A robot's forearm is a straight hollow link between two end pieces, and this is its middle. The end pieces have spigots 74.7 mm across and 25 mm long, with shoulders 417.5 mm apart. A 4 mm cross pin enters each spigot 12.5 mm from its shoulder; the two pins must lie in one line along the link, because they set the joint axes parallel. In the worst position the arm is level and 160 N acts 175 mm beyond the far shoulder, with up to 45 N m of twist. This part may add no more than 0.5 mm of sag at the load. It should be light, since the joints behind have to carry it. Wires run inside. 150 a year, indoors.

Stiffness decides, not strength. At the loaded root the moment is 160 × 0.593 = 95 N m. With a 75 mm bore and a 3 mm wall, 81 mm outside, that is about 7 MPa, and bending lowers the load by about 0.28 mm. Twist adds to that: 45 N m from 160 N means that the load stands 0.28 m to the side, and the tube turns by 0.00065 rad, which lowers it by another 0.18 mm. So the tube sags 0.46 mm, within the limit of 0.5 mm. A 2.5 mm wall would sag 0.56 mm and miss the limit by 0.06 mm, and a 1.5 mm wall would sag nearly 1 mm. In 6061-T6 the tube weighs about 0.83 kg, 0.14 kg more than with a 2.5 mm wall. I ask the end pieces' designer to take their collars from 80 to 81 mm, so that the tube's edges don't stand proud of them.

The bore leaves 0.15 mm round each spigot for adhesive, so I use precision drawn tube, sawn to 417.5 mm; ordinary extruded tube could vary by more than that bond line.

Both 4.03 mm pin holes are reamed in one jig, 12.5 mm from each end. Their common line, not the fitter's eye, then sets the two ends parallel while the adhesive is still wet.

The model, in CadQuery:

```python
"""Forearm tube."""

import cadquery as cq

FOREARM = 600.5


class Module:
    """One size of joint. z runs along its axis toward the output, from the gear's seat; the branch points along +x."""

    def __init__(self, branch_x, flange_t, face, gear_t):
        self.branch_x = branch_x  # axis to the branch's face
        self.flange_t = flange_t
        self.face = face  # seat to the keyhole flange's face
        self.gear_t = gear_t


WRIST = Module(branch_x=45, flange_t=4, face=16, gear_t=6)
FIT = 0.03
FORE_TUBE_D = 81
FORE_TUBE_WALL = 3
FLARE = 18
SPIGOT = 25
LINK_PIN = 4
FORE_PIN_ANGLE = 270
ELBOW_REACH = 82


def ring(outer, inner, length):
    return cq.Workplane("XY").circle(outer / 2).circle(inner / 2).extrude(length)


def spanner_gap(m):
    return m.face - m.flange_t - m.gear_t


def link_shoulder(m):
    """From a link end's face to where its tube begins."""
    return m.flange_t + spanner_gap(m) + FLARE


def tube_pins(d, wall, length, angle):
    """Both cross pins lie in one line along the tube, so that the two ends' axes are parallel."""
    return (
        cq.Workplane("YZ", origin=(d / 2, 0, 0))
        .pushPoints([(0, SPIGOT / 2), (0, length - SPIGOT / 2)])
        .circle((LINK_PIN + FIT) / 2)
        .extrude(-2 * wall)
        .rotate((0, 0, 0), (0, 0, 1), -angle)
    )


FORE_TUBE_LEN = FOREARM - ELBOW_REACH - WRIST.branch_x - 2 * link_shoulder(WRIST)
d = FORE_TUBE_D
wall = FORE_TUBE_WALL
length = FORE_TUBE_LEN
pin_angle = FORE_PIN_ANGLE

result = ring(d, d - 2 * wall, length).cut(tube_pins(d, wall, length, pin_angle))
```
